Over the mains terminals of a servo drive goes a door that a fitter opens with a fingernail, yet vibration doesn't, and through which a red charge lamp can be seen. In a frame measured back from the front plane and across from the right, its opening runs from 31.5 mm to the left edge at 76 and from 30 to 171 mm high, with terminal barriers reaching forward to 3 mm back and wires crossing from 9 mm back. It swings 98° on two 3 mm pins, 1.7 mm long, that point toward each other from the top and bottom of the opening, 4.6 back and 71.9 across; a slot in the tray, 7 mm high at mid-height, offers a catch edge 35.5 across and 11 back. Yearly need: 10,000.

A clear, smoked polycarbonate shows the lamp and bends well enough for the hinge and catch to be part of the door. It is 1.6 mm thick and moulded front to rear, with slides for the ears and the catch.

An ear at each end has a 3.2 mm eye and springs over its pin. The ears end 7.8 mm back, so they turn in front of the wires.

The catch is a tongue 5 mm wide and 1.2 mm thick that reaches through the tray, with a 0.6 mm barb. Over about 10.3 mm of free length, bending it by 0.6 mm takes 3 × 2,300 × 0.72 × 0.6 / 10.3³ = 2.7 N at 1% strain. With the barb's 35° ramp and some friction, the door lets go at about 3.5 N.

The free edge stops 3 mm short of the opening's side, which gives a fingernail room, and the rear half of its thickness is cut back by 1 mm to form a lip to pull on.

CAD program (build123d, mm):

```python
"""Terminal door."""

import math
from functools import cache
from build123d import *

PANEL_W = 76
LID_T = 1.6
DOOR_Y, DOOR_GAP, DOOR_Z, DOOR_AXIS, TRAY_AT = 31.5, 3, (30, 171), (4.6, 71.9), 9
DOOR_EDGE, NAIL_LIP = DOOR_Y + DOOR_GAP, 1  # a nail hooks behind the lip on the free edge
DOOR_PIN_D = 3
HINGE_PLAY = 0.2
TONGUE_Y, TONGUE_W, TONGUE_T, TONGUE_BARB, TONGUE_RAMP = DOOR_EDGE + NAIL_LIP, 5, 1.2, 0.6, 0.85  # the door's catch lets go at 3 to 4 N
MODULE_H = 12
MODULE_SEAT = 51
POWER_Y = MODULE_SEAT - MODULE_H  # the power board's back
SUB = Mode.SUBTRACT


def mid(span):
    return (span[0] + span[1]) / 2


def outline(points, plane=Plane.XY):
    """A face through (u, v) or (u, v, corner radius)."""
    face = Face(Wire.make_polygon([p[:2] for p in points]))
    for u, v, radius in (p for p in points if len(p) == 3):
        face = face.fillet_2d(radius, [face.vertices().sort_by_distance((u, v, 0))[0]])
    return plane * (face if face.normal_at().Z > 0 else -face)


def prism(x, y, z, pull=None, draft=1.0):
    """A box over three spans. With pull (0, 1, 2: X, Y, Z) it narrows by the draft from the first end of that span to the second."""
    spans = (x, y, z)
    if pull is None:
        return Solid.make_box(*(abs(b - a) for a, b in spans), Plane(origin=tuple(min(s) for s in spans)))
    u, v = (s for k, s in enumerate(spans) if k != pull)
    ends = []
    for at in spans[pull]:
        less = abs(at - spans[pull][0]) * math.tan(math.radians(draft))
        corners = [[u[0] + less, v[0] + less], [u[1] - less, v[0] + less], [u[1] - less, v[1] - less], [u[0] + less, v[1] - less]]
        ends.append(Wire.make_polygon([(*c[:pull], at, *c[pull:]) for c in corners]))
    return Solid.make_loft(ends, ruled=True)


def slab(x, y, z, mode=Mode.ADD, pull=None, draft=1.0):
    add(prism(x, y, z, pull, draft), mode=mode)


def pegs(d, places, along, length, mode=Mode.ADD, draft=0.0):
    """Round pins, bosses or holes, from each place along a direction."""
    tip = d / 2 - length * math.tan(math.radians(draft))
    planes = [Plane(origin=p, z_dir=along) for p in places]
    add([Solid.make_cone(d / 2, tip, length, p) if draft else Solid.make_cylinder(d / 2, length, p) for p in planes], mode=mode)


TRAY_BACK, TONGUE_Z = TRAY_AT + 2, (mid(DOOR_Z) - TONGUE_W / 2, mid(DOOR_Z) + TONGUE_W / 2)


@cache
def make_terminal_door():
    z0, z1, (x, y) = DOOR_Z[0] + 0.3, DOOR_Z[1] - 0.3, DOOR_AXIS
    with BuildPart() as part:
        slab((0, LID_T), (DOOR_EDGE, PANEL_W - 0.3), (z0, z1))
        slab((LID_T / 2, LID_T), (DOOR_EDGE, DOOR_EDGE + NAIL_LIP), (z0, z1), SUB)
        ear = [(1, y - 3.3), (x + 3.2, y - 3.2, 3.1), (x + 3.2, y + 3.2, 3.1), (1, y + 3.3)]
        for z in (z0, z1 - LID_T):
            extrude(outline(ear, Plane.XY.offset(z)), LID_T)
        pegs(DOOR_PIN_D + HINGE_PLAY, [(x, y, z0)], (0, 0, 1), z1 - z0, SUB)
        crest = TRAY_BACK + TONGUE_RAMP
        side = [(1, 0), (TRAY_BACK, 0), (crest, -TONGUE_BARB), (crest + 0.3, -TONGUE_BARB), (crest + 1.4, 0.1), (crest + 1.4, 0.6), (TRAY_BACK, TONGUE_T - 0.1), (1, TONGUE_T + 0.1)]
        tongue = extrude(outline([(u, TONGUE_Y + v) for u, v in side], Plane.XY.offset(TONGUE_Z[0])), TONGUE_W, mode=Mode.PRIVATE)
        add(tongue & prism((0, crest + 2), (DOOR_Y, POWER_Y), TONGUE_Z, 0))
    return part.part


result = make_terminal_door()
```
